Push button on the top edge of a toy's remote control, worked by a child's finger. It passes the push to a small switch inside.

Depths count inward from the case's outer face, with the button at rest:
- Opening: rounded slot, 6.3 x 4.3 mm. A rim round it stands 0.3 mm out.
- The case's inner wall is at 1.2 mm and fixed stops are at 3.05 mm. Between them is a guide 9.3 x 5.7 mm.
- The switch's plunger, 2.6 x 0.8 mm, has its tip at 3.75 mm, 0.3 mm off the opening's middle across its narrow side. It closes after 0.3 mm at 2.2 N.

The button must not fall out, jam or rattle much. The case is in two halves that meet on the opening's middle line, so it can be laid in. 300,000 a year.

Since the case opens along the button's middle, the button can be one piece with a flange wider than the opening. The flange is 9 x 5.4 x 1 mm. It can't pass the 6.3 x 4.3 mm slot, and it slides in the guide with 0.15 mm a side. At 1 mm thick it is too thin for the guide's sides to keep the button straight when it is pushed on one end: the other end rises 0.2 mm to the wall, and the button leans by about 5° (0.5 mm in 5.8 mm) as the switch closes. The pushed end of the flange has then sunk 0.58 mm, just short of the stops. If tolerances let it touch them sooner, the finger still pushes between stop and plunger and closes the switch with less than 5 N.

The cap is 6 x 4 mm with chamfered edges and stands 1.4 mm out of the rim, enough to find by touch. On the back, a pad 2.6 x 1.5 mm reaches to the plunger. It is made that high so that it covers the plunger in spite of the 0.3 mm offset.

At rest there is 0.2 mm of play toward the wall. The stops lie 0.65 mm behind the flange, so tolerances can't stop the button before the switch closes. In return, a hard push loads the switch first.

Moulded ABS is stiff enough for 2.2 N and needs no slide in the mould.

The part in build123d (millimetres):

```python
"""Weapon button: x along the opening, z outward. z = 0 is the flange's inner face, 2.4 mm deep in the case; BUTTON_Y and TACT_Y count from the remote's middle, R_H / 2 below the case's outer face."""

from build123d import *

DRAFT = 0.6  # on every moulded face deeper than LAND
LAND = 3
SKIN = 1.4
R_H = 33.5
BUTTON_Y = R_H / 2 - SKIN - 1
BUTTON_FLANGE = (9, 5.4)
TACT_Y = 12
TACT_PLUNGER = (2.6, 0.8, 1)


def outline(points, radius=0):
    """A face through the points, with its corners rounded."""
    turn = sum(a[0] * b[1] - a[1] * b[0] for a, b in zip(points, [*points[1:], points[0]]))
    with BuildSketch() as sketch:
        Polygon(*(points if turn > 0 else points[::-1]), align=None)
        if radius:
            fillet(sketch.vertices(), radius)
    return sketch.face()


def rect(x0, x1, y0, y1, radius=0):
    return outline([(x0, y0), (x1, y0), (x1, y1), (x0, y1)], radius)


def slot(length, width, at=(0, 0), turn=0):
    with BuildSketch() as sketch:
        with Locations(at):
            SlotOverall(length, width, rotation=turn)
    return sketch.face()


def drawn(face, z0, z1, draft=None):
    """A face drawn from z0 to z1; deeper than LAND it narrows toward z1 by the draft."""
    depth = abs(z1 - z0)
    draft = DRAFT * (depth > LAND + 0.001) if draft is None else draft
    solid = Solid.extrude_taper(face, (0, 0, depth), draft) if draft else Solid.extrude(face, (0, 0, depth))
    return Pos(0, 0, z0) * (solid if z1 > z0 else solid.mirror(Plane.XY))


def pad(face, z0, z1, mode=Mode.ADD, draft=None):
    add(drawn(face, z0, z1, draft), mode=mode)


def block(x0, x1, y0, y1, z0, z1, mode=Mode.ADD, draft=None):
    pad(rect(x0, x1, y0, y1), z0, z1, mode, draft)


length, width = BUTTON_FLANGE
with BuildPart() as button:
    pad(rect(-length / 2, length / 2, -width / 2, width / 2, 0.5), 0, 1)  # runs between the case's wall and its stops
    pad(slot(6, 4), 1, 4.1)
    chamfer(button.edges().group_by(Axis.Z)[-1], 0.4)
    block(-1.3, 1.3, -0.75, 0.75, 0, TACT_Y + TACT_PLUNGER[2] - BUTTON_Y)  # bears on the switch's plunger

result = button.part
```
